Two tail rotor blades of a small helicopter turn at 4,000 rpm, and this part joins them to the output shaft while letting each blade twist for pitch. The shaft has a 12 mm seat 20 mm long from its shoulder, a 4 x 4 x 14 mm key, and an M10 thread from 23 mm on; along each blade, measured from the shaft's axis, a loose shoulder ring with a chamfered bore lies from 12 to 15 mm, ball bearings of 15 mm bore from 15 to 22 and from 47 to 54 mm, and a thrust bearing between them, all held by a 3 mm washer and an M8 x 20 screw at the end. Each blade pulls outward with about 11 kN and pushes sideways with up to 78 N at some 270 mm; it works in rain, and 30 are needed a year.

The two pulls of 11 kN oppose each other, so a single bar from blade to blade keeps them out of the shaft. It is turned from 42CrMo4 bought hardened and tempered, 108 mm long, with both 15 mm journals ground.

The journal's root is the critical place. The pull gives 11,000 / 177 mm² = 62 MPa, and the side thrust adds 20 Nm / 331 mm³ = 60 MPa. A 1.5 mm radius eases the corner, and the loose ring's chamfer bridges it.

The middle is 30 mm in diameter with flats milled 22 mm apart. That is more than the shaft's 20 mm seat, so the nut clamps the hub and not the end of the seat. The 12 mm hole's keyway points along the blades, where it doesn't narrow the loaded section. M8 threads 19 mm deep in both ends take the 17 mm of screw left after the washer.

The model, in build123d:

```python
"""Tail hub."""

import math
from types import SimpleNamespace
from build123d import *

PITCH = {3: 0.5, 4: 0.7, 5: 0.8, 6: 1, 8: 1.25, 10: 1.5, 12: 1.75, 14: 2, 16: 2}  # ISO 261 coarse threads
KEY_4 = (4, 4, 14, 2.5)
K5, N7 = 0.01, -0.02  # ISO 286: what a bearing seat has over its size, on a shaft and in a housing
LEAD, ARC = -0.5, "arc"  # in an outline: a corner with a lead-in chamfer, and the middle of an arc


def tapped_end(m, z, depth, way=1):
    """The outline of a blind thread in the end face at z; way is the side that the face looks to."""
    floor = z - way * (depth + 3.5 * PITCH[m])
    return [(m, z), (m, z - way * depth), (m - PITCH[m], z - way * depth), (m - PITCH[m], floor), (0, floor)][::way]


def both_ends(half):
    return [(d, -z, *how) for d, z, *how in half[::-1]] + half


TAIL = SimpleNamespace(
    pitch=6, link_r=30, radius=385, chord=70, nose=6.4, tongue=(1.5, 2), spar=28, lap=5, cell=(16, 4), root=66, bolt_at=79, bolt=8, fork_end=93, slot_from=65, gap=29, flats=39, pad_wide=22,
    skin_from=(95, 106), tip=10, rake=0, bar=90, shoulder=12, journal=(15 + K5, 1.5), bearings_at=(15, 47), thrust_at=36.25, journal_end=54, horn_m=3, horn_screws=(27, 33), horn_thick=8, stud=(4, 7.5),
    grip=[(28 + N7, 15, LEAD), (36, 15, -1), (36, 57), (44, 63), (44, 93, 4), (28 + N7, 93), (28 + N7, 36.25), (17.5, 36.25), (17.5, 23), (24, 23), (24, 22), (28 + N7, 22)],
    horn=[(16, 39), (16, 18), (26, 9, 4), (26, 2), (34, 2), (34, 13, 4), (20.5, 22, 3.5), (20.5, 39, 1)],
    fillet_ring=[(18.2, 12), (22, 12), (22, 13), (19, 14.5), (19, 15), (15.05, 15), (15.05, 13.6)],
    backing=[(15.05, 42, LEAD), (27, 42), (27, 46.5), (19, 46.5), (19, 47), (15.05, 47)],
    washer=[(8.4, 0), (19, 0), (19, 3, LEAD), (8.4, 3)])
TAIL_HUB = both_ends([(30, TAIL.shoulder, -1), (TAIL.journal[0], TAIL.shoulder, TAIL.journal[1]), (TAIL.journal[0], TAIL.journal_end, LEAD), *tapped_end(8, TAIL.journal_end, 19)])
TAIL_HUB_THICK = 22


def outline(points):
    """A flat face through corners (x, y); a third item rounds the corner, chamfers it if negative, or makes it the middle of an arc."""
    if sum(a[0] * b[1] - a[1] * b[0] for a, b in zip(points, [*points[1:], points[0]])) < 0:
        points = points[::-1]
    corners, marks = [Vector(p[0], p[1]) for p in points], []
    for k, (corner, point) in enumerate(zip(corners, points)):
        size = point[2] if len(point) > 2 else 0
        if size in (0, ARC):
            marks.append((corner, size == ARC))
            continue
        a, b = ((corners[(k + step) % len(points)] - corner).normalized() for step in (-1, 1))
        half = math.radians(a.get_angle(b)) / 2
        cut = size / math.tan(half) if size > 0 else -size
        middle = [(corner + (a + b).normalized() * (size / math.sin(half) - size), True)] if size > 0 else []
        marks += [(corner + a * cut, False), *middle, (corner + b * cut, False)]
    edges = []
    for k, (point, bowed) in enumerate(marks):
        after, bows = marks[(k + 1) % len(marks)]
        if bowed:
            edges.append(Edge.make_three_point_arc(marks[k - 1][0], point, after))
        elif not bows and (after - point).length > 1e-6:
            edges.append(Edge.make_line(point, after))
    return Face(Wire(edges))


def section(profile):
    """Half the section of a turned piece, from its diameters and heights."""
    return Plane.XZ * outline([(d / 2, *rest) for d, *rest in profile])


def span(x0, x1, y0, y1, radius=0):
    return outline([(x0, y0, radius), (x1, y0, radius), (x1, y1, radius), (x0, y1, radius)])


def pad(face, z0, z1, plane=Plane.XY, mode=Mode.ADD):
    """Extrudes a flat face from z0 to z1 over a plane."""
    extrude(plane.offset(z0) * face, amount=z1 - z0, dir=plane.z_dir, mode=mode)


def facing(point, way):
    """A place whose z looks that way: out of a hole, or toward a screw's head."""
    return Plane(point, z_dir=way).location


def spokes(radius, angles, z=0):
    return [Rot(0, 0, angle) * facing((radius, 0, z), (1, 0, 0)) for angle in angles]


def drill(places, d, depth, start=0):
    """Holes under the places, from start below them."""
    with Locations(*(place * Pos(0, 0, -start) for place in places)):
        Cylinder(d / 2, depth, align=(Align.CENTER, Align.CENTER, Align.MAX), mode=Mode.SUBTRACT)


def key_top(shaft, key):
    return shaft / 2 - key[3] + key[1] + 0.3


def keyway(shaft, key, z0, z1, plane=Plane.XY):
    pad(span(0, key_top(shaft, key), -key[0] / 2, key[0] / 2), z0, z1, plane, Mode.SUBTRACT)


with BuildPart() as hub:
    revolve(section(TAIL_HUB))
    Box(40, TAIL_HUB_THICK, 200, mode=Mode.INTERSECT)
    drill(spokes(TAIL_HUB_THICK / 2, [90]), 12, TAIL_HUB_THICK)
    keyway(12, KEY_4, -TAIL_HUB_THICK, TAIL_HUB_THICK, Plane.ZX)

result = hub.part
```
